- First gear of a small servo: passes the motor's 2.1 mN m stall torque, at up to 24,500 rpm, in either direction.
- Datum: front face of the motor, z along its shaft.
- Shaft: plain, 1.0 diameter, ends at z 2.0. The motor's fixed nose, 3.0 across, reaches z 0.7, and the fixed floor round it z 0.8.
- Mate: wheel with 27 teeth, module 0.3, 20 degrees, profile shift -0.6, its axis 5.1 away. Its teeth lie from z 0.95 to 1.45 and may float 0.15 upward.
- Reduction wanted: 3.86:1.
- Greased and sealed in; 30,000 a year.

A reduction of 3.86 against 27 teeth means seven teeth on the pinion. Uncorrected, seven teeth would be undercut, and the root would leave only 0.18 mm of metal over the shaft. A shift of +0.6 cures both: it lies just above the undercut limit of 0.59 and raises that wall to 0.36 mm. It also balances the wheel's -0.6, so the centre distance stays at 5.1 mm.

The tooth force is only 2.1 / 1.05 = 2 N, so free-cutting brass is strong enough, and it turns and hobs quickly. The bore is reamed to 0.99 mm for a press fit on the plain shaft.

The pinion is 1.1 mm long, from z 0.9 to 2.0. That clears the floor by 0.1 mm and the motor's nose by 0.2, covers the wheel through its whole float and ends flush with the shaft, which gives the press a definite stop.

CAD program (build123d, mm):

```python
"""Motor pinion, drawn from its lower end: z 0 here is z 0.9 from the motor's front face. z0 and z1 are heights in the whole servo, where that face lies at 13.1."""

import math
from collections import namedtuple
from build123d import *

Gear = namedtuple("Gear", "teeth shift thin tip_d z0 z1")
module = 0.3
pressure_angle = 20
motor_pinion = Gear(7, 0.6, 0, 2.95, 14.0, 15.1)
seat_lead = 0.1
pinion_grip = 0.01
motor_shaft_d = 1.0
UNDER = (Align.CENTER, Align.CENTER, Align.MAX)


def polar(r, angle):
    return r * math.cos(angle), r * math.sin(angle)


def root_d(gear):
    return module * (gear.teeth - 2.5 + 2 * gear.shift)


def half_tooth(gear, r, thinner=0.0):
    """Half the angle that a tooth spans at radius r."""
    alpha, pitch_r = math.radians(pressure_angle), module * gear.teeth / 2
    beta = math.acos(min(pitch_r * math.cos(alpha) / r, 1))
    thickness = module * (math.pi / 2 + 2 * gear.shift * math.tan(alpha)) - gear.thin - thinner
    return thickness / (2 * pitch_r) + math.tan(alpha) - alpha - math.tan(beta) + beta


def teeth_sketch(gear):
    """Involute teeth, the first one on +x."""
    root, tip, step = root_d(gear) / 2, gear.tip_d / 2, 2 * math.pi / gear.teeth
    start = max(root, module * gear.teeth / 2 * math.cos(math.radians(pressure_angle)))
    flank = [(r, half_tooth(gear, r)) for r in (start, (start + tip) / 2, tip)]
    foot, edges = flank[0][1], []
    for k in range(gear.teeth):
        up, down = ([polar(r, k * step + side * half) for r, half in flank] for side in (-1, 1))
        edges += [Edge.make_three_point_arc(*up), Edge.make_three_point_arc(up[2], polar(tip, k * step), down[2]), Edge.make_three_point_arc(*down[::-1])]
        gap = [polar(root, k * step + foot), polar(root, (k + 0.5) * step), polar(root, (k + 1) * step - foot)]
        if start - root > 0.03:
            edges += [Edge.make_line(down[0], gap[0]), Edge.make_three_point_arc(*gap), Edge.make_line(gap[2], polar(start, (k + 1) * step - foot))]
        else:
            edges.append(Edge.make_three_point_arc(down[0], gap[1], polar(start, (k + 1) * step - foot)))
    return Face(Wire(edges))


def blank_profile(gear, wheel=None, seat_d=None, foot=None):
    """Diameter and height of a pinion's turned blank, from its lower end up: its foot, the chamfered seat of its wheel, and the teeth."""
    below = [(foot[0], -foot[1]), (foot[0], 0)] if foot else []
    if not wheel:
        return [*below, (gear.tip_d, 0), (gear.tip_d, gear.z1 - gear.z0)]
    shoulder = wheel.z1 - gear.z0
    return [*below, (seat_d - 2 * seat_lead, 0), (seat_d, seat_lead), (seat_d, shoulder), (gear.tip_d, shoulder), (gear.tip_d, gear.z1 - gear.z0)]


gear = motor_pinion
bore = motor_shaft_d - pinion_grip
wheel = None
seat_d = None
foot = None

with BuildPart() as part:
    extrude(teeth_sketch(gear), gear.z1 - gear.z0, dir=(0, 0, 1))
    if wheel:
        with BuildSketch(Plane.XZ):
            seat = [(d / 2, z) for d, z in blank_profile(gear, wheel, seat_d)[:3]]
            Polygon(*seat, (gear.tip_d, seat[-1][1]), (gear.tip_d, 0), align=None)
        revolve(axis=Axis.Z, mode=Mode.SUBTRACT)
    if foot:
        Cylinder(foot[0] / 2, foot[1], align=UNDER)
    Hole(bore / 2)
    chamfer(part.edges().filter_by(GeomType.CIRCLE).filter_by(lambda e: abs(e.radius - bore / 2) < 1e-6).sort_by(Axis.Z)[0], seat_lead)

result = part.part
```
